Please design the piece that holds one shoulder bearing under the body frame of a moving dinosaur. Both forelimbs hang on one crosswise shaft in two such bearings.

Datum is the shaft axis at the middle of the bearing: X toward the head, Y along the shaft, Z up. The bearing housing hangs below your part. Its foot is 140 mm along X and 38 mm along Y, its face lies at Z 36.5, and it takes two M10 bolts at X ±52.5. From above comes a 50 mm square steel tube, centred on the datum, whose lower end we cut to suit.

When the drive's clutch slips, the bearing sees 0.8 kN in any direction square to the shaft. The place is under foam, outdoors and damp. A fitter must reach the nuts with a spanner. We need 40 a year.

The job is to spread a 50 mm tube out to bolts 105 mm apart, so a flat plate is enough. I laser-cut it from 8 mm S355, weld it to the tube and paint it with the frame.

It measures 132 x 64 mm. The 11 mm holes at ±52.5 keep 8 mm of steel to the ends. The nuts sit on top beside the tube; an M10 nut's corner comes to about 43 mm from the centre and the tube's face is at 25, which leaves 18 mm for a spanner.

For strength I add the worst cases: half the load straight on one bolt, 400 N, plus 0.8 kN x 36.5 / 105 = 280 N from a sideways push. That 680 N acts 27.5 mm from the tube. On a section of 64 x 8 mm it gives 27 MPa. The 64 mm width also leaves 7 mm beside the tube on each side for the weld.

The model, in build123d:

```python
"""Shoulder pad. Its underside is drawn at z = 0, which is Z 36.5 from the shaft axis; x and y are the brief's."""

import math
from collections import namedtuple
from build123d import *

MEDIUM = 8
CLEAR = {3: 3.4, 4: 4.5, 5: 5.3, 6: 6.6, 8: 9, 10: 11, 12: 13.5, 14: 15.5, 16: 18}  # clearance holes, ISO 273 except for M16
Block = namedtuple("Block", "bore high long wide pitch slot foot top body ring short rim bolt grams")  # pillow blocks ISO 3228
BLOCKS = {
    "UCP205": Block(25, 36.5, 140, 38, 105, (18, 13), 15, 71, 24, 34.1, 14.3, 33.7, 10, (715, 86)),
    "UCP206": Block(30, 42.9, 165, 48, 121, (21, 17), 17, 84, 29, 38.1, 15.9, 39.7, 14, (1160, 140)),
    "UCP208": Block(40, 49.2, 184, 54, 137, (21, 17), 18, 98, 35, 49.2, 19, 51.8, 14, (1721, 279)),
}


def sin(degrees):
    return math.sin(math.radians(degrees))


def cos(degrees):
    return math.cos(math.radians(degrees))


Z = Vector(0, 0, 1)


def rounded_outline(corners):
    """A face round corners (x, y, radius), listed anticlockwise; a negative radius is an inside corner."""
    lines = []
    for (x0, y0, r0), (x1, y1, r1) in zip(corners, [*corners[1:], corners[0]]):
        out = math.degrees(math.atan2(y1 - y0, x1 - x0) - math.acos((r0 - r1) / math.hypot(x1 - x0, y1 - y0)))
        lines.append((Vector(x0 + r0 * cos(out), y0 + r0 * sin(out)), Vector(x1 + r1 * cos(out), y1 + r1 * sin(out))))
    edges = []
    for (start, end), (next_start, _) in zip(lines, [*lines[1:], lines[0]]):
        edges += [Edge.make_line(start, end), Edge.make_tangent_arc(end, end - start, next_start)]
    return Face(Wire(edges))


def oblong(x0, y0, x1, y1, radius=5):
    return [(x0 + radius, y0 + radius, radius), (x1 - radius, y0 + radius, radius), (x1 - radius, y1 - radius, radius), (x0 + radius, y1 - radius, radius)]


def block_holes(name, x=0, y=0, lying=True):
    block = BLOCKS[name]
    return [(x + side * block.pitch / 2 * lying, y + side * block.pitch / 2 * (not lying), CLEAR[block.bolt]) for side in (-1, 1)]


thickness = MEDIUM
corners = oblong(-66, -32, 66, 32)
holes = block_holes("UCP205")

with BuildPart() as blank:
    extrude(rounded_outline(corners), amount=thickness, dir=Z)
    for x, y, d in holes:
        with Locations((x, y, thickness)):
            Hole(d / 2)

result = blank.part
```
